A lift truck carries a robot by two fork pockets, one on each side of its base. Every pocket has a flat floor plate and two of these parts, which close it over the fork and take the lift.

- Fork: 100 mm wide and 40 mm high, entering along the plate.
- Plate: S235, 6 mm thick and 126 mm wide. The part is welded onto its top.
- Load: 2 kN upward. That is one side's share of a 202 kg robot, doubled for shocks, and it may all fall on one of the two.
- Height: a lug on the robot swings past 53 mm above the plate's top.
- Quantity: 1,600 a year.

With 1,600 a year and a plain shape, a strip cut by laser and bent twice is the cheapest sound form. Two bends make a bridge whose legs are welded to the plate. S235 bends and welds easily, and paint follows the welding.

The inside is 106 × 45 mm, which gives the fork 3 mm on each side and 5 mm in height. The strip is 5 mm thick, so the outside measures 116 × 50 mm: it fits the 126 mm plate and stays 3 mm below the swinging lug.

The roof takes the load. The legs stand 111 mm apart at mid-thickness and the load spreads over the fork's 100 mm, so a roof resting freely would see 1,000 × (55.5 − 25) = 30,500 N mm. The stiff corners and welded legs take about half of that. A width of 30 mm gives 125 mm³ and so about 120 MPa, under the steel's 235. The inner bend radius is 5 mm, equal to the thickness.

The part in CadQuery (millimetres):

```python
"""Pocket loop."""

import cadquery as cq

LOOP_W = 30
LOOP_SPAN = 116
LOOP_H = 50
LOOP_T = 5
LOOP_R = 5

inside = (
    cq.Workplane("XY")
    .box(LOOP_W, LOOP_SPAN - 2 * LOOP_T, LOOP_H - LOOP_T, centered=(True, True, False))
    .faces(">Z")
    .edges("|X")
    .fillet(LOOP_R)
)
loop = (
    cq.Workplane("XY")
    .box(LOOP_W, LOOP_SPAN, LOOP_H, centered=(True, True, False))
    .faces(">Z")
    .edges("|X")
    .fillet(LOOP_R + LOOP_T)
    .cut(inside)
)

result = loop
```
